Cover the three lower power terminals of a 40 A contactor: finger-safe from the front, firm under a 50 N finger push, and letting arc gas out. 200,000 a year.

Datum: middle pole, mid-height, housing's front face; y down, z forward, mm.

- Terminal screws: x = -20, 0, 20, y = 36.5; heads 10 across, fronts at z = 8; driven with a 1.6 x 8 blade. Clamps round them, 15.2 x 11, rise to z = 3.4; their front edge on the -x side has a 4.5 mm radius.
- Housing: arc chambers open into pockets 16 wide, y 21 to 28.9. Live strips lie at z = -13 to -15.5, with the wire entries behind them. Ahead of the entries, slots 11 wide open through the end face, y = 44.5. Fins, 2.6 thick, at x = -10, 10, 28.2 end at y = 51.8; between the screws they reach z = 13.2.
- Panel screws: x = -12.5 and 27.5, y = 55, with a 6 mm screwdriver.
- Tie screw: x = 18, y = 49, head 6.6 across; goes in from the front once the guard is on.
- Cap, fitted afterwards: its end wall stands on z = 0, y 24.8 to 26.3.
- Cover: edge at y = 31; hooks 5 wide at x = ±10, barbs to y = 32 at z = 6.2. From x = -25.6 to 25.6 its end wall stops at z = 15.6, so the guard can pass under it as far as the cap.
- Free width: x = -28 to 31.

One moulding can cover all three terminals and also close the chambers' ends. Every feature draws along z, so a plain two-plate tool makes it, in tough, unfilled, flame-retardant nylon.

The throats over the screws are 8.4 mm. The blade's diagonal is √(8² + 1.6²) = 8.2 mm, so it passes, while a 12 mm finger and the 10 mm head don't. Each throat ends 1 mm ahead of the head.

A leg 15.4 mm wide drops into each pocket and stops 2.5 mm short of the strip. That slit is the gas vent. A tab on each leg reaches 1.2 mm behind the cap's wall, so the cap holds the guard without screws of its own.

Three skirts, 14 mm wide, close the slots in the end face and stop at z = -15.5, which leaves the wire entries open. Noses carry the fins forward and end with them at y = 51.8, 0.2 mm clear of the panel screwdriver.

Ledges at x = ±10 give the cover's barbs 0.6 mm to catch.

The model, in CadQuery:

```python
"""Lower guard, drawn as the upper one and mirrored at the end.

Here z counts from the panel, so the housing's front face is z = 93, and y points up.
"""

import math

import cadquery as cq

DRAFT, WALL, THIN, PLAY, SLIP = 0.5, 2, 1.5, 0.3, 0.2
LEFT = -30
RIGHT = 45
POLES = (-20, 0, 20)
PHASE_WALLS = (-10, 10)
HOUSING_Z = 93
CAP_Z = 101
GUARD_Z = 108.5
DRIVER = 6.4  # the way of a 6 mm screwdriver (No. 2, ISO 8764) to the panel screws
PANEL_Y = 55
BOSS_D = 8
SHELF = 77.5
STRIP_T = 2.5
CAGE_L = 11
TERMINAL_Y = 36.5
SCREW_L = 17
SCREW_HEAD = (10, 4)
SCREW_TOP = SHELF + STRIP_T + SCREW_L + SCREW_HEAD[1]
BODY_Y = 44.5
CAP_Y = 26.3
FIN_Y = PANEL_Y - DRIVER / 2
FIN_ROOT = 4.4
FIN_X = (*PHASE_WALLS, 28.2)
CHAMBER_W = 16
CHANNEL_W = 11
COVER_Y = 31
COVER_ROUND = 2
GUARD_X, GUARD_Y, TOOL_HOLE, SKIRT_W = (-27.7, 29.7), (COVER_Y + SLIP, 46.5), 9.2, 14
GUARD_LEG, GUARD_TAB, VENT = (CAP_Y + 0.1, CAP_Y + 2.5), 1.3, 2.5
THROAT = 8.4  # passes a 1.6 x 8 blade, ISO 2380, and stops a test finger 3 mm short of the screw
LATCH_Z = 99.2
NOSE_W, NOSE_Z, NOSE_CHAMFER, SCALLOP = (5.5, 5.5, 2.6), 102.5, 3, (25, 0.9)


def span(width, middle=0):
    return middle - width / 2, middle + width / 2


def inset(ends, by):
    return ends[0] + by, ends[1] - by


def pad(x, y, z, at=(0,)):
    """A rectangular pad or pocket between three pairs of limits, repeated at each x offset.

    It narrows by the draft angle from z[0] to z[1].
    """
    return (
        cq.Workplane("XY", origin=(0, 0, z[0]))
        .pushPoints([(sum(x) / 2 + offset, sum(y) / 2) for offset in at])
        .rect(x[1] - x[0], y[1] - y[0])
        .extrude(z[1] - z[0], taper=DRAFT)
    )


def boss(d, ends, y, angle=DRAFT):
    """A round boss or hole at each pole; it narrows by the angle from ends[0] to ends[1]."""
    depth = abs(ends[1] - ends[0])
    cone = cq.Solid.makeCone(
        d / 2,
        d / 2 - depth * math.tan(math.radians(angle)),
        depth,
        cq.Vector(0, 0, ends[0]),
        cq.Vector(0, 0, 1 if ends[1] > ends[0] else -1),
    )
    return cq.Workplane("XY").pushPoints([(x, y) for x in POLES]).eachpoint(lambda loc: cone.moved(loc))


def scallops(end):
    """Shallow hollows between the fins; the one at x = 20 lets the tie screw by."""
    return boss(2 * SCALLOP[0], (HOUSING_Z, end), GUARD_Y[1] - SCALLOP[1] + SCALLOP[0], angle=-DRAFT)


def guard_body():
    return (
        pad(GUARD_X, GUARD_Y, (HOUSING_Z, GUARD_Z))
        .faces(">Z").edges("<X or >X").fillet(COVER_ROUND)
        .faces(">Z").edges(">Y").fillet(1)
        .union(pad(span(CHANNEL_W - 2 * SLIP), (GUARD_LEG[0], TERMINAL_Y), (HOUSING_Z, GUARD_Z), POLES))
        .cut(scallops(GUARD_Z))
    )


def make_upper_guard():
    ceiling, guard, chamfered = GUARD_Z - WALL, guard_body(), GUARD_Z - (TOOL_HOLE - THROAT) / 2
    for x, w in zip(FIN_X, NOSE_W):
        guard = guard.union(pad(span(w, x), (GUARD_Y[1] - 1, FIN_Y), (HOUSING_Z, NOSE_Z)))
        if w > FIN_ROOT:
            guard = guard.cut(
                pad(span(w - 2 * THIN, x), (GUARD_Y[1], FIN_Y - THIN), (HOUSING_Z, NOSE_Z - NOSE_CHAMFER - 0.5))
            )
    # a half nose beside the side wall
    guard = guard.union(pad((GUARD_X[0], GUARD_X[0] + THIN), (GUARD_Y[1] - 1, FIN_Y), (HOUSING_Z, CAP_Z)))
    nose_chamfer = (
        cq.Workplane("YZ", origin=(LEFT, 0, 0))
        .polyline([(FIN_Y, NOSE_Z - NOSE_CHAMFER), (FIN_Y, NOSE_Z), (FIN_Y - NOSE_CHAMFER, NOSE_Z)])
        .close()
        .extrude(RIGHT - LEFT)
    )
    guard = (
        guard.cut(nose_chamfer)
        .cut(pad(inset(GUARD_X, THIN), (GUARD_LEG[1], BODY_Y), (HOUSING_Z, ceiling)))
        # clears the lifted cage
        .cut(pad((LEFT, POLES[0]), span(CAGE_L + 2 * PLAY, TERMINAL_Y), (HOUSING_Z, HOUSING_Z + 2.6)))
        # ledges for the cover's hooks
        .union(
            pad(span(BOSS_D - 1), (GUARD_Y[0] + SLIP, GUARD_Y[0] + WALL), (ceiling, LATCH_Z + 1.1), PHASE_WALLS)
        )
        .union(pad(span(SKIRT_W), (BODY_Y, GUARD_Y[1]), (HOUSING_Z, SHELF), POLES))
        # A leg stands in a pocket of the housing and shuts the arc chamber but for a vent; the cap traps its tab
        .union(pad(span(CHAMBER_W - 2 * PLAY), GUARD_LEG, (HOUSING_Z, SHELF + STRIP_T + VENT), POLES))
        .union(
            pad(
                span(CHANNEL_W - 1),
                (GUARD_LEG[0] - GUARD_TAB, GUARD_LEG[0] + 1),
                (HOUSING_Z, HOUSING_Z - WALL),
                POLES,
            )
        )
        .cut(scallops(SHELF))
        .union(boss(THROAT + 2 * (WALL + SLIP), (ceiling, SCREW_TOP + 1), TERMINAL_Y))
        .cut(boss(THROAT, (GUARD_Z, SCREW_TOP), TERMINAL_Y, angle=-DRAFT))
        .cut(boss(TOOL_HOLE, (GUARD_Z, chamfered), TERMINAL_Y, angle=45))
    )
    return guard


result = make_upper_guard().mirror("XZ")
```
